- Passes two oil lines from a fixed shaft to a turning column, and shares each among five cylinders. Turns endlessly at 12 rpm.
- Datum: shaft axis, and the top face of the column's plate; heights below it are negative.
- Shaft: 79.9 mm, with one 20 mm cross hole at −95 mm (closing line, up to 380 bar) and one at −55 mm (opening line, 350 bar).
- Seals: three rotary seals, 80 × 91 × 4.2 mm.
- Outlets: at both heights, five M18 × 1.5 fittings, 72° apart and midway between the shoulder screws, pointing outward through 30 mm holes in the column's tube.
- It hangs through a 144 mm hole in the plate. Five shoulder screws, 16 mm across with shoulders 20 mm long, stand on a 170 mm circle.
- The shaft can wander 2 mm sideways against the column; the seals must not feel it.
- Clean oil inside, damp air outside. 150 a year.

Everything here is round about one axis, so I turn it from ductile iron bar, which also runs well on a steel shaft if they touch.

The bore is 80 mm. Two ring grooves, 100 mm across and 20 mm wide, face the shaft's cross holes and feed all outlets at any angle. Seal grooves at −115, −75 and −35 mm part the lines from each other and from outside.

The body is 140 mm across. At 380 bar the 20 mm wall round a groove carries about 117 MPa of hoop stress; the peaks at the ports are to be tested. That wall also holds 13 mm of port thread.

A 200 mm flange rests on the plate. Its five holes are 20 mm for 16 mm shoulders, so the housing follows the shaft by 2 mm while the screws still turn it. At 19.6 mm thick it keeps 0.4 mm of end play.

The model, in CadQuery:

```python
"""Swivel housing. Rides on the shaft, is turned with the column by five shoulder screws, and shares each line among the cylinders."""

import cadquery as cq

TINES = 5
PITCH = 360 / TINES
TUBE_Z = (430, 1398)
TOP_PLATE_T = 30
TOP_Z = TUBE_Z[1] + TOP_PLATE_T
PORT = 18
PORT_PITCH = 1.5
PORT_DEPTH = 13
PORT_FACE = 26
SHAFT_D = 80
SWIVEL_Z, SWIVEL_D, SWIVEL_FLANGE, SWIVEL_BOLTS = 1303, 140, (200, 19.6), (5, 170)
SWIVEL_FLOAT = 2  # the housing follows the shaft by this much, so that the shaft's wander doesn't load the seals
GALLERIES, GALLERY_D, GALLERY_W = (1333, 1373), 100, 20  # close and open
SWIVEL_SEAL, SWIVEL_SEALS_Z = (91, 4.2), (1313, 1353, 1393)
SWIVEL_PORT_X = SWIVEL_D / 2 - 2

HALF_PITCH = PITCH / 2
OUTLET_AZIMUTHS = [HALF_PITCH + k * PITCH for k in range(TINES)]  # midway between the shoulder screws
SWIVEL_LOW, SWIVEL_HIGH = SWIVEL_Z - TOP_Z, SWIVEL_FLANGE[1]
SWIVEL_OUTSIDE = [(SWIVEL_D / 2 - 2, SWIVEL_LOW), (SWIVEL_D / 2, SWIVEL_LOW + 2), (SWIVEL_D / 2, 0), (SWIVEL_FLANGE[0] / 2, 0), (SWIVEL_FLANGE[0] / 2, SWIVEL_HIGH - 1), (SWIVEL_FLANGE[0] / 2 - 1, SWIVEL_HIGH)]
SWIVEL_BORE = [(SHAFT_D / 2 + 2, SWIVEL_HIGH), (SHAFT_D / 2, SWIVEL_HIGH - 4), (SHAFT_D / 2, SWIVEL_LOW + 1), (SHAFT_D / 2 + 1, SWIVEL_LOW)]
SWIVEL_GROOVES = [(GALLERY_D, z - TOP_Z - GALLERY_W / 2, z - TOP_Z + GALLERY_W / 2) for z in GALLERIES]
SWIVEL_GROOVES += [(SWIVEL_SEAL[0], z - TOP_Z - SWIVEL_SEAL[1] / 2, z - TOP_Z + SWIVEL_SEAL[1] / 2) for z in SWIVEL_SEALS_Z]
SWIVEL_PORT_L = SWIVEL_PORT_X - GALLERY_D / 2 + 3

housing = cq.Workplane("XZ").polyline(SWIVEL_OUTSIDE + SWIVEL_BORE).close().revolve(360, (0, 0, 0), (0, 1, 0))

for root, z0, z1 in SWIVEL_GROOVES:
    housing = housing.cut(cq.Workplane("XY", origin=(0, 0, z0)).circle(root / 2).extrude(z1 - z0))

screw_holes = (
    cq.Workplane("XY")
    .polarArray(SWIVEL_BOLTS[1] / 2, 0, 360, SWIVEL_BOLTS[0])
    .circle((16 + 2 * SWIVEL_FLOAT) / 2)
    .extrude(SWIVEL_HIGH)
)
housing = housing.cut(screw_holes)

# a port along +x: spot face, thread, and the drilling into the gallery
port = (
    cq.Workplane("XY")
    .polyline([
        (SWIVEL_PORT_X + 5, 0),
        (SWIVEL_PORT_X + 5, PORT_FACE / 2),
        (SWIVEL_PORT_X, PORT_FACE / 2),
        (SWIVEL_PORT_X, PORT / 2),
        (SWIVEL_PORT_X - PORT_DEPTH, PORT / 2),
        (SWIVEL_PORT_X - PORT_DEPTH, (PORT - PORT_PITCH) / 2),
        (SWIVEL_PORT_X - SWIVEL_PORT_L, (PORT - PORT_PITCH) / 2),
        (SWIVEL_PORT_X - SWIVEL_PORT_L, 0),
    ])
    .close()
    .revolve(360, (0, 0, 0), (1, 0, 0))
)
for a in OUTLET_AZIMUTHS:
    for z in GALLERIES:
        housing = housing.cut(port.translate((0, 0, z - TOP_Z)).rotate((0, 0, 0), (0, 0, 1), a))

result = housing
```
